This part is both heater and dish of an evaporation boat that melts gold or copper in vacuum at 1200 °C, with short peaks at 1500 °C, on up to 250 A. Measured from the centre of the dish floor, its ends lie 41.25 mm out each way; they are 12.7 mm wide, 0.25 mm thick and in one plane, and fixed clamps grip the last 10 to 15 mm. A ceramic layer 0.25 mm thick, which the melt doesn't wet, is later sprayed on from straight above, out to 16.5 mm each way, except on a flat window of 16.5 x 6.35 mm (the longer side along the boat) at the centre. With that layer on, the dish must hold 0.15 cm³, and an overfill must not run straight to the clamps. Nothing may lie more than 0.5 mm below the ends' underside or 5 mm above it. We need 3,000 a year.

Tungsten carries the current, stands the peaks and can be had as 0.25 mm sheet, the thickness that the clamps want. I stamp it hot as one unbroken piece, since slits or joints would leak and crack.

The floor stays level with the ends, so nothing hangs below them. Round it, a trough wall rises 1.0 mm at 45 degrees, 19.05 x 9.3 mm at half height, which leaves flat floor all round the window and about 0.2 cm³ once coated. Beyond each end a crosswise shoulder rises 2.15 mm above the floor, higher than the rims, so an overfill leaves by the sides. All slopes are open to the spray from above.

Inside bends are 1.25 mm, five thicknesses, against cracking. The price of the pressed trough is walls thinned to 0.25 x cos 45° = 0.18 mm. The end walls are therefore the narrowest path for the current and have to be watched in a hot test.

CAD program (build123d, mm):

```python
"""Body. The unbroken tungsten strip, which the current heats on its way from tab to tab."""

from math import cos, radians, tan
from build123d import *

LENGTH = 82.5
WIDTH = 12.7
SHEET = 0.25
BEND_R = 5 * SHEET  # least inside radius for tungsten
TROUGH_L = 19.05  # length, width and corners half way up its walls
TROUGH_W = 9.3
CORNER_R = 2
DEPTH = 2.4  # from the coated shoulders down to the bare floor
BRIM = 4 * SHEET
ANGLE = 45
LEDGE = 1.35  # level land between brim and shoulder, before rounding
WAIST = 11.9
WAIST_L = 14  # of their straight edges
FLARE_L = 21.5  # where they have flared to the strip's width
FLARE_R = 30
COAT = 0.25  # on the upper face only
SLOPE = radians(ANGLE)
MID_R = BEND_R + SHEET / 2
APEX = DEPTH - COAT + MID_R * (1 / cos(SLOPE) - 1)
HEEL = (TROUGH_L + BRIM / tan(SLOPE)) / 2 + LEDGE
CREST = HEEL + (APEX - BRIM) / tan(SLOPE)
TOE = CREST + APEX / tan(SLOPE)


def form(level):
    """A block whose top is the metal's underside (level 0), its upper face, or the alumina's."""
    shift = (level - SHEET / 2) * tan(SLOPE / 2)  # of a shoulder's feet
    lining = max(level - SHEET, 0) * tan(SLOPE / 2)  # by which the alumina narrows the trough
    hollow_r, round_r = BEND_R + SHEET - level, BEND_R + level
    with BuildPart() as block:
        # Rim, shoulders and tabs
        with BuildSketch(Plane.YZ) as side:
            Polygon((0, -DEPTH), (LENGTH, -DEPTH), (LENGTH, level), (TOE + shift, level),
                    (CREST, level + APEX + shift * tan(SLOPE)), (HEEL - shift, level + BRIM), (0, level + BRIM), align=None)
            heel, _, toe = side.vertices().sort_by(Axis.X)[2:5]
            fillet([heel, toe], hollow_r)
            fillet(side.vertices().sort_by(Axis.Y)[-1], round_r)
            mirror(about=Plane.YZ)
        extrude(amount=WIDTH, both=True)
        # Trough: sunk straight down, which thins the metal of its walls
        with BuildSketch(Plane.XY.offset(level + BRIM)):
            RectangleRounded(TROUGH_W, TROUGH_L, CORNER_R)
            offset(amount=BRIM / 2 / tan(SLOPE) - lining)
        extrude(amount=-BRIM, taper=90 - ANGLE, mode=Mode.SUBTRACT)
        # Blends round its floor and its brim
        floor, *_, brim = block.edges(Select.LAST).group_by(Axis.Z)
        fillet(floor, hollow_r)
        fillet(brim, round_r)
    return block.part


low = 0
high = SHEET

with BuildPart() as skin:
    with BuildSketch() as outline:
        Polygon((0, 0), (WAIST / 2, 0), (WAIST / 2, WAIST_L / 2), (WIDTH / 2, FLARE_L / 2),
                (WIDTH / 2, LENGTH / 2), (0, LENGTH / 2), align=None)
        fillet(outline.vertices().sort_by(Axis.Y)[2], FLARE_R)
        mirror(about=Plane.YZ)
        mirror(about=Plane.XZ)
    extrude(amount=2 * DEPTH)
    add(form(high), mode=Mode.INTERSECT)
    add(form(low), mode=Mode.SUBTRACT)

result = skin.part
```
